This arm carries the lower hinge of a heavy water-cooled door. Datum is the hinge axis, x to the right and y toward the rack.

- Support: a post's end, x −33 to 97, y 63 to 93, and a cross rail that continues to the left at the same depth.
- On top: a water foot with M8 threads at (46.4, −13.8) and (14.5, 46.2). It presses down with 2.53 kN at the axis and 1.13 kN at (61, 32).
- Door stay: an M6 shoulder screw at (−131, 10), 230 N.
- Cowl: an M5 screw at (81, −6).
- Drip tray below: M5 screws from underneath at (−13, 79) and (77, 79). Its rim runs from (−71, 65) through (−71, −65), (39, −65) and (95, −19) to (95, 65), and drips from the arm around the foot must fall inside it.
- Fan module on the door, reaching down to the arm's underside: with the door fully open, its side stands from (38, −39) to (94, −30), and the arm must clear it.

The rack's side is at x = 97. The door's spout, 16 mm thick, circles the axis at 57 mm radius from (−48, 31) through 100 degrees; its water must fall past the arm. 500 a year.

The load hangs up to 63 mm in front of the post, so the arm is a short cantilever. I make it from flat 10 mm S355, laser cut and welded to post and rail. At the post's front it is 111 mm wide: (2,530 × 63 + 1,130 × 31) / 1,850 mm³ = 105 MPa, with about 0.1 mm of sag.

Round the axis the plate ends in a 33 mm radius, well inside the spout's path. A separate horn, 30 mm wide at its end, reaches forward to the stay's pin, and the gap between horn and hinge lets the condensate fall through. The front right corner is cut back, since a square one would drip about 4 mm outside the tray.

The foot's screws pass through 9 mm holes, and the cowl's through 6.6 mm, which leaves room to adjust. Stay and tray screw into threads in the plate. All holes are drilled after welding, so that heat can't shift the hinge.

The part in CadQuery (millimetres):

```python
"""Lower arm. Caps the hinge post; its prong carries a hinge and its horn a door stay. Its corner clears the fan module on the open door, and lies within the drip tray's rim."""

import math

import cadquery as cq

WIDTH = 800
M6_CLEAR = 6.6
M8_CLEAR = 9
M5_STUD = 5
FRAME_Y = 90
BOX_D = 30
RACK_Y = FRAME_Y + BOX_D
ARM_T, ARM_R, ARM_PRONG = 10, 33, -20
AXIS_X, AXIS_Y, RISER_SPAN, RISER_ANGLE = 303, 27, 69, math.radians(28)
EAR_SCREWS = [(RISER_SPAN / 2, y) for y in (-34, 34)]
COWL_SCREW = (384, 21)
SUMP_SCREWS = [(x, 106) for x in (290, 380)]
DOOR_STAY = (172, 37)  # pin on the hinge arm
ARM_PIN, ARM_COWL, *ARM_SUMP = [(x - AXIS_X, y - AXIS_Y) for x, y in (DOOR_STAY, COWL_SCREW, *SUMP_SCREWS)]
ARM_EARS = [
    (x * math.cos(RISER_ANGLE) - y * math.sin(RISER_ANGLE), x * math.sin(RISER_ANGLE) + y * math.cos(RISER_ANGLE))
    for x, y in EAR_SCREWS
]

front, back, edge, (x, y) = FRAME_Y - AXIS_Y, RACK_Y - AXIS_Y, WIDTH / 2 - AXIS_X, ARM_PIN
corner = [(edge - 36, -AXIS_Y), (edge - 6, 12 - AXIS_Y), (edge - 6, front), (edge, front)]
outline = [(0, -AXIS_Y), *corner, (edge, back), (x - 15, back), (x - 15, y - 12), (x + 15, y - 12), (x + 30, front),
           (ARM_PRONG, front), (ARM_PRONG, 0)]

arm = (
    cq.Workplane("XY")
    .circle(ARM_R)
    .extrude(ARM_T)
    .union(cq.Workplane("XY").polyline(outline).close().extrude(ARM_T))
    .faces(">Z")
    .workplane(origin=(0, 0, 0))
    .pushPoints([ARM_PIN])
    .hole(6)  # M6
    .pushPoints([ARM_COWL])
    .hole(M6_CLEAR)
    .pushPoints(ARM_EARS)
    .hole(M8_CLEAR)  # M8
    .pushPoints(ARM_SUMP)
    .hole(M5_STUD)  # M5
)

result = arm
```
